For the back of a tilting camera head, 100,000 a year. Datum: tilt axis along x, rear toward +y, z up, mm.
- Holds the servo that tilts the head. Servo case: x −5.2 to 8.7, y −3.5 to 9.3, z ±3.1; its edges along x are rounded 0.6, the others are sharp. Its shaft must lie on the tilt axis and leaves toward +x, inside a sleeve 3.8 across. Its lead leaves toward −x, along the axis, and the camera's lead passes out beside it; each is 1 across.
- Front half: meets this one at y 0, 20.6 wide, 19.6 high. It has two spigots, 3.4 across and 0.6 high, with pilots for 1.7 × 5 screws, at (x, z) 5.2, 6.2 and −5.2, −6.2.
- Bearing seats in the fixed cheeks: 6.2 diameter on the axis, outward from x ±11.
- A fixed wall stands 13.2 behind the axis; the head turns 90 degrees each way.
- Torque: 7 mN m at stall.
- Dry rooms; visible from above.

What matters here is where the servo's shaft ends up, because any offset from the trunnions would bind the head. The piece is an ABS moulding with a pocket that leaves 0.14 mm above and below the servo at its mouth, and 0.04 mm near its floor. On the pocket's floor stand two ribs 0.3 mm high, with tops at y 9.3. The servo is pushed home on them, which puts its shaft on the axis, and the adhesive lies between them rather than under them.

The pocket's corners are rounded only 0.2 mm, which clears the case's sharp edges by 0.02 mm near the floor. At 0.5 mm, the two corners along y at x −5.2 would reach 0.1 mm into those edges, and the servo could stick before it got to the ribs.

At stall the case twists against the pocket with about 7 N mm / 9 mm = 0.8 N, which 1 mm pocket walls, 0.9 mm at the corners, carry easily.

The back stands at y 10.8, and its corners are rounded 7 mm. They sweep about 11.7 mm from the axis, so the head clears the fixed wall through its full turn.

Two screws sit in wells and clamp 1.2 mm of plastic. Recesses of 3.55 mm fit over the front's spigots. Half-trunnions with a 4 mm bore let the sleeve in on one side and both leads out on the other.

The model, in build123d:

```python
"""Head rear. Cradles the servo in a pocket; two screws draw it onto the front."""

import functools
import math
from build123d import *

RIB = 1.0
DRAFT = 1.0
COVE, PLATE_R, ROOT_R = 0.2, 0.4, 0.3  # inside corners: in the pocket, small enough for the servo's sharp edges, at the roots of the wells, and at those of the cradle and the seat ribs
CRADLE_R = 1.5  # the cradle's outside corners
HEAD_W, HEAD_R, HEAD_BACK, HEAD_CORNER, HEAD_BLEND, HEAD_WALL = 20.6, 9.8, 10.8, 7.0, 1.6, 1.2
BARREL_D = 16.4
BARREL_L = 13.7
BARREL_BLEND = 0.6
GLASS_T = 0.5
RING_T = 0.3
TRUNNION_D = 6.0
TRUNNION_BORE = 4.0
TRUNNION_X = 12.3
COLLAR_D = 8.0
COLLAR_X = 10.8
HEAD_SCREWS, SPIGOT = [(5.2, 6.2), (-5.2, -6.2)], 0.6  # x, z
SERVO_X, SERVO_Y, SERVO_W = (-5.2, 8.7), (-3.5, 9.3), 6.2
SERVO_SEAT_XS, SERVO_SEAT_L = (-3.0, 6.5), 4.0  # two ribs on its pocket's floor set its shaft on the tilt axis; the glue lies between them
BOSS_D = 3.6
CLEAR_D = 1.9
WELL_D = 3.6
EAR_T = 1.2


def slope(degrees):
    return math.tan(math.radians(degrees))


def across(y):
    """The plane across the head at y, with x and z as the brief has them; it faces the front, -y."""
    return Plane.XZ.offset(-y)


def posts(points, d, z0, z1, taper=0.0):
    """Round posts or holes from z0 to z1; with a taper they narrow toward z1."""
    r0, r1 = d / 2, d / 2 - abs(z1 - z0) * slope(taper)
    planes = [Plane((x, y, z0), z_dir=(0, 0, z1 - z0)) for x, y in points]
    return [Solid.make_cone(r0, r1, abs(z1 - z0), p) if taper else Solid.make_cylinder(r0, abs(z1 - z0), p) for p in planes]


def rib(x0, x1, y0, y1, z0, z1, taper=0.0):
    """A block from z0 to z1; with a taper, or one for x and one for y, it narrows toward z1."""
    with BuildPart() as block:
        with BuildSketch(Plane.XY.offset(z0)):
            with Locations(((x0 + x1) / 2, (y0 + y1) / 2)):
                Rectangle(abs(x1 - x0), abs(y1 - y0))
        if taper:
            less_x, less_y = (2 * abs(z1 - z0) * slope(angle) for angle in (taper if isinstance(taper, tuple) else (taper, taper)))
            with BuildSketch(Plane.XY.offset(z1)):
                with Locations(((x0 + x1) / 2, (y0 + y1) / 2)):
                    Rectangle(abs(x1 - x0) - less_x, abs(y1 - y0) - less_y)
            loft(ruled=True)
        else:
            extrude(amount=z1 - z0)
    return block.part.solid()


def along_y(points, d, y0, y1, taper=0.0):
    """Posts or holes at (x, z), from y0 to y1."""
    return [post.rotate(Axis.X, 90) for post in posts(points, d, -y0, -y1, taper)]


def along_x(d, x0, x1):
    return posts([(0, 0)], d, x0, x1)[0].rotate(Axis.Y, 90)


@functools.cache
def head_body(end, inset=0.0):
    """The head's front (end -1), a drum with the lens barrel, or its squared back (1); with an inset, the room inside."""
    r, back, side = HEAD_R - inset, HEAD_BACK - inset, HEAD_W / 2 - inset
    lean, far, over = slope(DRAFT), HEAD_BACK + 1, 2.0
    with BuildPart() as body:
        with BuildSketch(Plane.YZ) as view:
            if end < 0:
                Circle(r)
            else:
                Polygon((-over, -r - over * lean), (back, back * lean - r), (back, r - back * lean), (-over, r + over * lean), align=None)
                fillet(view.vertices().group_by(Axis.X)[-1], HEAD_CORNER - inset)
        extrude(amount=side + 1, both=True)
        with BuildSketch():
            Polygon((side + end * far * lean, -far), (side - end * far * lean, far), (end * far * lean - side, far), (-side - end * far * lean, -far), align=None)
        extrude(amount=far, both=True, mode=Mode.INTERSECT)
        fillet([e for e in body.edges() if abs(e.center().X) > side - 0.5 and e.bounding_box().max.Y > 0], max(HEAD_BLEND - inset, HEAD_WALL / 2))
        if end < 0:
            add(along_y([(0, 0)], BARREL_D - 2 * inset, (inset + GLASS_T + RING_T if inset else 0) - BARREL_L, -HEAD_R / 4, -DRAFT))
            if not inset:
                fillet(body.edges(Select.NEW), BARREL_BLEND)
    return body.part


def trunnions():
    return [along_x(TRUNNION_D, -TRUNNION_X, TRUNNION_X), along_x(COLLAR_D, -COLLAR_X, COLLAR_X)]


half, end, within = SERVO_W / 2 + 0.15, SERVO_X[0] - 0.2, head_body(1, HEAD_WALL / 2)
with BuildPart() as cradle:
    add(rib(end - RIB, HEAD_W, -half - RIB, half + RIB, 0, -HEAD_BACK - 1, -0.6 * DRAFT).rotate(Axis.X, 90))
    fillet(cradle.edges().group_by(Axis.Y)[1], CRADLE_R)
    add(within, mode=Mode.INTERSECT)
with BuildPart() as pocket:  # the servo's room, with a notch for its lead
    add(rib(end, HEAD_W / 2 - HEAD_WALL, -half, half, 1, HEAD_WALL - HEAD_BACK, 0.6 * DRAFT).rotate(Axis.X, 90))
    fillet(pocket.edges().filter_by_position(Axis.Y, 0, HEAD_BACK), COVE)
    add([rib(x - RIB / 2, x + RIB / 2, -SERVO_SEAT_L / 2, SERVO_SEAT_L / 2, -SERVO_Y[1], -HEAD_BACK, -5 * DRAFT).rotate(Axis.X, 90) for x in SERVO_SEAT_XS], mode=Mode.SUBTRACT)
    fillet(pocket.edges(Select.NEW), ROOT_R)
    add(rib(end - RIB - 0.5, end + 1, COVE + 0.5 - half, half - COVE - 0.5, 1, -HEAD_BACK / 2, 0.6 * DRAFT).rotate(Axis.X, 90))
with BuildPart() as rear:
    add([head_body(1), *trunnions()])
    add(head_body(1, HEAD_WALL), mode=Mode.SUBTRACT)
    split(bisect_by=across(0), keep=Keep.BOTTOM)
    add([well & within for well in along_y(HEAD_SCREWS, WELL_D + 2 * RIB, 0, HEAD_BACK, -DRAFT)])
    fillet(rear.edges(Select.NEW), PLATE_R)
    add(cradle.part)
    fillet(rear.edges(Select.NEW), ROOT_R)
    add([pocket.part, along_x(TRUNNION_BORE, -HEAD_W, HEAD_W)], mode=Mode.SUBTRACT)
    cuts = along_y(HEAD_SCREWS, BOSS_D - 0.05, -1, SPIGOT) + along_y(HEAD_SCREWS, CLEAR_D, -1, HEAD_CORNER)
    add(cuts + along_y(HEAD_SCREWS, WELL_D - 0.15, SPIGOT + EAR_T, HEAD_BACK + 1, -DRAFT), mode=Mode.SUBTRACT)

result = rear.part
```
